Hold a tilting camera head of about 60 g from both sides and roll it. Datum: where roll and pitch axes cross; x sideways, y aft, mm.

Behind, the roll motor's turning face is at y 29.5: 22 across, three M2 threads on an 11 mm circle, 4 mm bore. At one side the pitch motor's fixed face is at x 25, with the same threads and a plug socket at y 7, opposite one of them. At the other, a bonded hollow shaft, 8 mm across with an 11 mm flange at its outer end, runs into the head's bearing at x −24.5.

The head's round bosses, 25.5 across, end at x ±24.5. At full tilt the head reaches y 25.3. Three 1.1 mm leads come through the roll bore; one goes to the pitch motor, and two enter the head through the hollow shaft. Torque peaks at 0.06 N m. It works outdoors on a drone; 200 are built a year.

The head must turn freely between two aligned seats, so I make a U in one piece rather than bolt two arms to a bar. It is printed flat in PA12 powder. The shaft's seat is then reamed to 8 mm in a jig that locates on the motor's side, which brings the two in line. The seat is printed at 7.4 mm: at 8 mm the reamer would find nothing to cut, while 0.3 mm a side is about what powder prints vary by.

The U is 13 mm high, 4 mm thick at the sides and 3.5 mm at the rear. A rear bar of 4 mm would start at y 25.5 and clear the head by only 0.2 mm at full tilt. Powder prints vary by about 0.3 mm, so some heads would rub. The bar therefore starts at y 26, which leaves 0.7 mm to the head and 1.3 mm of wall behind the groove; first prints must still be checked there. The roll motor's screw heads, 2 mm high on a floor of 1.5 mm, end flush with the bar. Both side seats start at x ±25, half a millimetre from the bosses.

Each side ends in a cup 25.5 mm across. On the motor's side its floor is 1.5 mm thick, for short M2 screws. On the shaft's side it is 3.5 mm, to give the bond length. Lids close both cups over screws and leads.

A groove 3.2 mm wide and 2.2 mm deep runs round the inside for the leads, which lie there one above the other.

The part in FreeCAD (millimetres):

```python
"""Gimbal yoke. About the crossing of the roll and pitch axes."""

import math
import FreeCAD as App
import Part
from FreeCAD import Vector

M2_FREE = 2.4
DRUM_EDGE = 0.4
DRUM_D = 25.5
DRUM_FLOOR = 1.5
CUP_BORE, LID_D, LID, BOND_GAP = 21, 23, 1, 0.4
GIMBAL_CIRCLE = 11
GIMBAL_WAY, M2_SINK_D = 5, 4.3
MOTOR_SOCKET_AT = 7
SOCKET_WINDOW = (6, 4)
YOKE_IN, YOKE_OUT, YOKE_ARM, YOKE_HIGH, YOKE_BAR, YOKE_BACK, YOKE_R = 25, 32.5, 4, 13, 26, 29.5, 17  # IN and OUT lie along the pitch axis, BAR and BACK aft of it
YOKE_SIDE, GROOVE, GROOVE_DEEP = 31.5, 3.2, 2.2
TRUNNION_D, REAM_STOCK = 8, 0.6  # the shaft's seat is printed so much smaller, then reamed to size
TRUNNION_WALL = 3.5


def polar(radius, angle):
    return radius * math.cos(math.radians(angle)), radius * math.sin(math.radians(angle))


GIMBAL_HOLES = [polar(GIMBAL_CIRCLE / 2, angle) for angle in (30, 150, 270)]


def socket_window(place, low, high):
    """Over the socket in the back of a gimbal motor."""
    length, width = SOCKET_WINDOW
    window = Part.makeBox(length, width, high - low, Vector(-length / 2, MOTOR_SOCKET_AT - width / 2, low))
    upright = [e for e in window.Edges if e.BoundBox.ZLength > (high - low) / 2]
    return window.makeFillet(1, upright).transformed(place.toMatrix())


def motor_holes(place, low, high, diameter):
    """Three holes on the gimbal motors' circle, between two heights along the motor."""
    holes = [Part.makeCylinder(diameter / 2, high - low, Vector(x, y, low)) for x, y in GIMBAL_HOLES]
    return Part.makeCompound(holes).transformed(place.toMatrix())


def drum(place, diameter, low, high, edge=0):
    part = Part.makeCylinder(diameter / 2, high - low, Vector(0, 0, low))
    if edge:
        part = part.makeChamfer(edge, [e for e in part.Edges if isinstance(e.Curve, Part.Circle)])
    return part.transformed(place.toMatrix())


def yoke_plan(side, back):
    """A U about the pitch axis, by its half width and its depth."""
    radius = YOKE_R - (YOKE_SIDE - side)
    x, y = side - radius, back - radius
    mid = radius * math.sqrt(0.5)
    a, b, c = Vector(side, 0, 0), Vector(side, y, 0), Vector(x, back, 0)
    d, e, f = Vector(-x, back, 0), Vector(-side, y, 0), Vector(-side, 0, 0)
    outline = [
        Part.LineSegment(a, b),
        Part.Arc(b, Vector(x + mid, y + mid, 0), c),
        Part.LineSegment(c, d),
        Part.Arc(d, Vector(-x - mid, y + mid, 0), e),
        Part.LineSegment(e, f),
        Part.LineSegment(f, a),
    ]
    return Part.Face(Part.Wire([line.toShape() for line in outline]))


def extrude_both(face, amount):
    return face.translated(Vector(0, 0, -amount)).extrude(Vector(0, 0, 2 * amount))


roll = App.Placement(
    Vector(0, YOKE_BACK, 0),
    App.Rotation(Vector(1, 0, 0), -90) * App.Rotation(Vector(0, 0, 1), 180),
)
motor_side = App.Placement(Vector(), App.Rotation(Vector(0, 1, 0), 90))
bearing_side = App.Placement(Vector(), App.Rotation(Vector(0, 1, 0), -90))
inner = YOKE_SIDE - YOKE_ARM

yoke = extrude_both(yoke_plan(YOKE_SIDE, YOKE_BACK), YOKE_HIGH / 2)
yoke = yoke.cut(extrude_both(yoke_plan(inner, YOKE_BAR), YOKE_HIGH))
yoke = yoke.fuse(drum(roll, DRUM_D, YOKE_BAR - YOKE_BACK, 0)).removeSplitter()
yoke = yoke.cut(extrude_both(yoke_plan(inner + GROOVE_DEEP, YOKE_BAR + GROOVE_DEEP), GROOVE / 2))  # cable groove
for place, floor in ((motor_side, DRUM_FLOOR), (bearing_side, TRUNNION_WALL)):
    yoke = yoke.fuse(drum(place, DRUM_D, YOKE_IN, YOKE_OUT, DRUM_EDGE)).removeSplitter()
    yoke = yoke.cut(drum(place, CUP_BORE, YOKE_IN + floor, YOKE_OUT))
    yoke = yoke.cut(drum(place, LID_D + BOND_GAP, YOKE_OUT - LID, YOKE_OUT))
for x in (inner, -inner - GROOVE_DEEP - 0.6):
    yoke = yoke.cut(Part.makeBox(GROOVE_DEEP + 0.6, 5, GROOVE, Vector(x, DRUM_D / 2 - 1 - 2.5, -GROOVE / 2)))
yoke = yoke.cut(socket_window(motor_side, YOKE_IN, YOKE_IN + DRUM_FLOOR))
yoke = yoke.cut(drum(motor_side, GIMBAL_WAY, YOKE_IN, YOKE_OUT))
yoke = yoke.cut(motor_holes(motor_side, YOKE_IN, YOKE_OUT, M2_FREE))
yoke = yoke.cut(drum(bearing_side, TRUNNION_D - REAM_STOCK, YOKE_IN, YOKE_OUT))
yoke = yoke.cut(drum(roll, GIMBAL_WAY, -YOKE_ARM, 0))
yoke = yoke.cut(motor_holes(roll, -DRUM_FLOOR, 0, M2_FREE))
yoke = yoke.cut(motor_holes(roll, -YOKE_ARM, -DRUM_FLOOR, M2_SINK_D))

result = yoke.removeSplitter()
Part.show(result)
```
